A cover for the right shoulder of a driverless truck, as one faces its front, between its deck and its side wall, which also holds an emergency stop. 360 a year, painted, indoors.

Measure x outward from the centre plane, y forward from the battery lid's edge, and z up from the deck plate's top face.

- Console edge at x = 318; front cover's edge at y = 156.2
- Deck plate out to x = 356, 8 mm thick
- Side wall's outer face at x = 400, its top edge at z = -47. From y = 1 backward it steps up to z = -26, with a steel angle welded inside it at that height.
- A screen's foot stands on this part from x = 320 to 362 and y = 2 to 64, held from below by M6 screws at x = 341, y = 15 and 53. Between them, at y = 33, a cable bush with 21 mm barbs passes through.

The stop switch has a 16 mm thread, a 30 mm head and a nut 19 across flats. It must face outward and up. Expect a 200 N push on it.

The part must lie flat under the screen's foot and then slope down to the side wall. One bend of 50° does both. I use 2 mm DC01, laser cut, bent and powder coated.

The flat runs from x = 320 to the bend at 360, just past the deck plate's edge. The foot's outer 4 mm stand over the bend, with a gap of up to 2.4 mm; the rest lies flat. The slope ends at x = 399, with its lower edge 0.7 mm above the side wall. The rear end is at y = 2, where the screen's foot begins: at y = 1 the slope would touch the side wall's step and the angle. The length of 152.7 mm leaves 1 mm to these, 2 mm to the battery lid and at least 1.5 mm to the front cover, enough for paint and weld error.

The stop's 16.2 mm hole is 24 mm down the slope. There its nut clears the deck plate's edge, and 200 N bends the sheet with 5.2 N m about that edge. Only the screen's foot holds the sheet down. Over its 62 x 2 mm that is 126 MPa, close to the 140 MPa at which DC01 may yield, and the end nearer the stop takes more. The sheet can't fold, though: once its lower edge has sunk 0.7 mm, it lands on the side wall.

The screen's screws get 6.6 mm holes and clamp the cover too, so it needs no fixings of its own. The bush passes through a 21.5 mm hole.

The part in CadQuery (millimetres):

```python
"""Right shoulder. Here y runs backward, with the battery lid's edge at 411, and z starts at the floor, with the deck plate's top face at 931."""

import math
import cadquery as cq

FREE = {3: 3.4, 4: 4.5, 5: 5.5, 6: 6.6, 8: 9, 10: 11, 12: 13.5, 16: 17.5}  # clearance holes


def tan(angle):
    return math.tan(math.radians(angle))


HALF = 400
WALL = 6
SIDE_TOP = 884
SEAM_Y, SEAM_Z, SEAM_LEAN, SEAM_GAP = 216, 350, 3.8, 1.5  # where the cover meets the side
BULKHEAD_Y = 404
TOP = 934
SKIN = 3
DECK = TOP - SKIN
SHOULDER_X = 360
SHOULDER_T = 2
SHOULDER_GAP = 1  # to the side wall's step and the angle behind the slope
NOTCH_WIDE = 319
NOTCH_GAP = 1
SIDE_STOP_Y, SIDE_STOP_DOWN = 304, 24
SCREEN_Y = 347
SCREEN_D = 62
SCREEN_HALF = 362
SCREEN_LEG = 42
SCREEN_Z = DECK + SHOULDER_T
FOOT_X = SCREEN_HALF - SCREEN_LEG / 2
FOOT_Y = SCREEN_Y + SCREEN_D / 2
FOOT_SCREWS = (-20, 18)
FOOT_WAY = 20
FOOT_OPENING = FOOT_WAY + 1.5  # in top plate and shoulder: it passes the barbs of the foot's bush


def shifted(points, distance):
    """A row of corners, moved to the left of its direction."""
    ways = [(cq.Vector(*b) - cq.Vector(*a)).normalized() for a, b in zip(points, points[1:])]
    moved = []
    for (x, y), a, b in zip(points, ways[:1] + ways, ways + ways[-1:]):
        scale = distance / (1 + a.dot(b))
        moved.append((x - (a.y + b.y) * scale, y + (a.x + b.x) * scale))
    return moved


def seam_y(z):
    return SEAM_Y + (z - SEAM_Z) * tan(SEAM_LEAN)


SHOULDER_ROW = [(NOTCH_WIDE + NOTCH_GAP, SCREEN_Z), (SHOULDER_X, SCREEN_Z), (HALF - 1, SIDE_TOP + 2)]


def side_stop_plane():
    down = (cq.Vector(*SHOULDER_ROW[2]) - cq.Vector(*SHOULDER_ROW[1])).normalized()
    x = SHOULDER_ROW[1][0] + down.x * SIDE_STOP_DOWN
    z = SHOULDER_ROW[1][1] + down.y * SIDE_STOP_DOWN
    return cq.Plane(origin=(x, SIDE_STOP_Y, z), xDir=(0, 1, 0), normal=(-down.y, 0, down.x))


front = seam_y(TOP) + SEAM_GAP
back = BULKHEAD_Y + WALL - SHOULDER_GAP
middle = (front + back) / 2
inner_row = shifted(SHOULDER_ROW, -SHOULDER_T)
bend_x, bend_z = inner_row[1]

shoulder = (
    cq.Workplane("XZ", origin=(0, front, 0))
    .polyline(SHOULDER_ROW + inner_row[::-1])
    .close()
    .extrude(-(back - front))
    .edges(cq.selectors.NearestToPointSelector((SHOULDER_X, middle, SCREEN_Z)))
    .fillet(2 * SHOULDER_T)
    .edges(cq.selectors.NearestToPointSelector((bend_x, middle, bend_z)))
    .fillet(SHOULDER_T)
)

side_stop = cq.Workplane(side_stop_plane()).circle(16.2 / 2).extrude(-5)
foot = cq.Workplane("XY", origin=(FOOT_X, FOOT_Y, SCREEN_Z))
foot_opening = foot.circle(FOOT_OPENING / 2).extrude(-5)
foot_screws = (
    cq.Workplane("XY", origin=(FOOT_X, FOOT_Y, SCREEN_Z))
    .pushPoints([(0, y) for y in FOOT_SCREWS])
    .circle(FREE[6] / 2)
    .extrude(-5)
)

result = shoulder.cut(side_stop).cut(foot_opening).cut(foot_screws)
```
